A robot picks up its tool by a stud that stands on the tool's plate. Balls in the robot half close round the stud and pull the two faces together. Heights are from the plate's face, positive toward the robot.
- Plate: aluminium, 8 H7 bore from 0 to -7.5, with a 0.3 mm chamfer at the lower end. Three countersinks, 1.8 mm deep, come within 0.6 mm of the bore.
- Behind the plate: a boss with an 11 mm bore, its floor at -10.6.
- Robot half: 8.2 mm bore, 20 mm deep; 5 mm balls that close at a height of 12.7.
- It must enter from 0.8 mm off and draw in from a 1 mm gap.
- Pull: 1,060 N. Docking may push it back.
- Three million changes, lightly greased; 400 studs a year.

Balls roll and press on this part millions of times, so it is 100Cr6, turned, hardened and ground.

The pull should not hang on a press fit. A collar, 10.5 mm across and 3 thick, bears on the plate from behind and leaves 0.1 mm to the boss, which stops it if docking pushes the stud back. The shank is 8.02 mm only from -7.5 to -2.5, below the countersinks, where the wall is thin. Above that it is 7.98.

The groove matches the balls at R2.5, with a 5.6 mm root: 1,060 N over 24.6 mm² is 43 MPa. Its upper side runs out as a straight flank, 30 degrees from the axis, ending 2.7 mm above the groove's centre. A ball can bear on it from a gap of about 1.5 mm.

The head tapers to 6 mm at 17.5, which catches 1.1 mm of offset. A round relief under the collar gives the grinding wheel its run-out.

The part in OpenSCAD (millimetres):

```openscad
// Locking stud.

$fn = 96;

BODY_T = 12.5;
EDGE_BREAK = 0.2;
STUD_BORE = 8;
STUD_PLAY = 0.02;
STUD_H = 17.5;
STUD_TIP_D = 6;
STUD_TAPER = 1.5;
STUD_TIP_R = 0.4;
GROOVE_Z = 12.7;
GROOVE_R = 2.5;
GROOVE_ROOT_D = 5.6;
FLANK_ANGLE = 30;
STUD_TIGHT = 0.02;
STUD_SEAT_Z = -2.5;  // pressed seat, below the countersinks
STUD_LEAD = 0.5;
COLLAR_D = 10.5;
COLLAR_T = 3;
RELIEF_R = 0.5;
STUD_D = STUD_BORE - STUD_PLAY;
STUD_SEAT_D = STUD_BORE + STUD_TIGHT;
FLANK_FOOT = [GROOVE_ROOT_D / 2 + GROOVE_R * (1 - cos(FLANK_ANGLE)),
              GROOVE_Z + GROOVE_R * sin(FLANK_ANGLE)];
FLANK_LIP = [STUD_D / 2, FLANK_FOOT[1] + (STUD_D / 2 - FLANK_FOOT[0]) / tan(FLANK_ANGLE)];
RECESS_DEPTH = 5;
RECESS_Z = RECESS_DEPTH - BODY_T;

// Rounding between the taper and the end face
TIP_ANGLE = atan2((STUD_D - STUD_TIP_D) / 2, STUD_TAPER);
TIP_X = STUD_TIP_D / 2 - STUD_TIP_R * (1 - sin(TIP_ANGLE)) / cos(TIP_ANGLE);
TIP_STEPS = 16;

module section() {
    difference() {
        polygon(concat(
            [[0, RECESS_Z - COLLAR_T],
             [COLLAR_D / 2 - EDGE_BREAK, RECESS_Z - COLLAR_T],
             [COLLAR_D / 2, RECESS_Z - COLLAR_T + EDGE_BREAK],
             [COLLAR_D / 2, RECESS_Z],
             [STUD_SEAT_D / 2, RECESS_Z],
             [STUD_SEAT_D / 2, STUD_SEAT_Z],
             [STUD_D / 2, STUD_SEAT_Z + STUD_LEAD],
             [STUD_D / 2, STUD_H - STUD_TAPER]],
            [for (i = [0 : TIP_STEPS])
                let (a = TIP_ANGLE + (90 - TIP_ANGLE) * i / TIP_STEPS)
                [TIP_X + STUD_TIP_R * cos(a), STUD_H - STUD_TIP_R + STUD_TIP_R * sin(a)]],
            [[0, STUD_H]]
        ));

        // Groove for the balls of the robot half
        translate([GROOVE_ROOT_D / 2 + GROOVE_R, GROOVE_Z])
            circle(GROOVE_R);
        polygon([FLANK_FOOT, [STUD_D, GROOVE_Z], FLANK_LIP]);

        // Grinding relief at the collar
        translate([STUD_BORE / 2 + RELIEF_R / 2, RECESS_Z + RELIEF_R])
            circle(RELIEF_R);
    }
}

module stud() {
    rotate_extrude()
        section();
}

stud();
```
